- Passes air from one bellows to the next inside a small housing on a finger.
- Datum: the middle of the housing, on the common axis of both necks. The housing is 16 mm long.
- The two necks face each other with their ends at ±1 mm. Each is a soft LDPE tube with a 7 mm bore, a 0.5 mm wall and a modulus of about 200 MPa.
- From 4.8 to 6.6 mm out, each neck has a bead that the housing holds. The necks leave the housing through 8 mm holes in its end walls, from 6.7 to 8 mm out. The housing must not squeeze them.
- It must seal from -60 to +100 kPa without adhesive, and still do so after the soft tube has relaxed.
- The hose that feeds the line has a 3 mm bore; do not throttle it.
- Pushed in by hand. 288,000 a year.

Nothing is to squeeze the necks from outside, so the seal has to come from stretching them over something rigid. Each end has a land 7.8 mm across, which stretches the 7 mm bore by 11%. So far stretched, LDPE is near yield and carries about 8 MPa, less than its modulus alone would give. That presses with about 8 x 0.5 / 3.9 = 1 MPa, ten times the air pressure. At the worst tolerances, say 8% stretch (7 MPa) and a 0.4 mm wall, and with a third of the stress left once relaxed, I estimate 7 / 3 x 0.4 / 3.9 = 0.24 MPa. That is over twice the air pressure, but the relaxation and the wall are my guesses, so each line needs a leak test.

The land runs from 1 to 4.6 mm out and stops short of the bead, so the bead is spread less than the sealing length. Beyond it a cone drops to 6.9 mm, and the tip to 6.2 mm, so the neck starts on easily. All beyond the cone is narrower than the neck's 7 mm bore, so it doesn't spread the neck inside the housing's end walls. At 7.3 mm it would spread the neck to about 8.2 mm in an 8 mm hole, and the housing would pinch it or not quite close. A collar of 8.4 mm, 2 mm thick, fills the gap between the neck ends and stops both.

The bore is 4.4 mm at its narrowest, wider than the hose. It tapers from both ends, so two core pins draw out freely. Rigid PVC keeps the land round under the constant squeeze.

The model, in FreeCAD:

```python
"""Link."""

import FreeCAD as App
import Part
from FreeCAD import Vector

SKIN = 0.5
NECK_D, NECK_L, BEAD_D = 8, 7, 8.6
MOUNT_L = 16
SPIGOT_R, SPIGOT_END, SPIGOT_BORE = NECK_D / 2 - SKIN - 0.02, MOUNT_L / 2 + 0.5, 4.6  # loose in the neck, which the housing's end walls mustn't squeeze
LAND_R, LAND_END, LAND_RAMP = NECK_D / 2 - SKIN + 0.4, 4.6, 1.2  # the land lies between collar and bead, and a cone leads up to it
COLLAR_R, COLLAR = BEAD_D / 2 - 0.1, MOUNT_L / 2 - NECK_L


def turned(profile):
    points = [Vector(x, 0, z) for x, z in profile]
    face = Part.Face(Part.makePolygon(points + points[:1]))
    return face.revolve(Vector(0, 0, 0), Vector(0, 0, 1), 360)


def spigot(s=1):
    land = [(LAND_R, s * COLLAR), (LAND_R - 0.04, s * LAND_END), (SPIGOT_R - 0.04, s * (LAND_END + LAND_RAMP))]
    return [(COLLAR_R, s * COLLAR), *land, (SPIGOT_R - 0.06, s * (SPIGOT_END - 0.7)), (SPIGOT_R - 0.4, s * SPIGOT_END)]


r = SPIGOT_BORE / 2

result = turned([(r, SPIGOT_END), (r - 0.1, COLLAR), (r, -SPIGOT_END)] + spigot(-1)[::-1] + spigot())
Part.show(result)
```
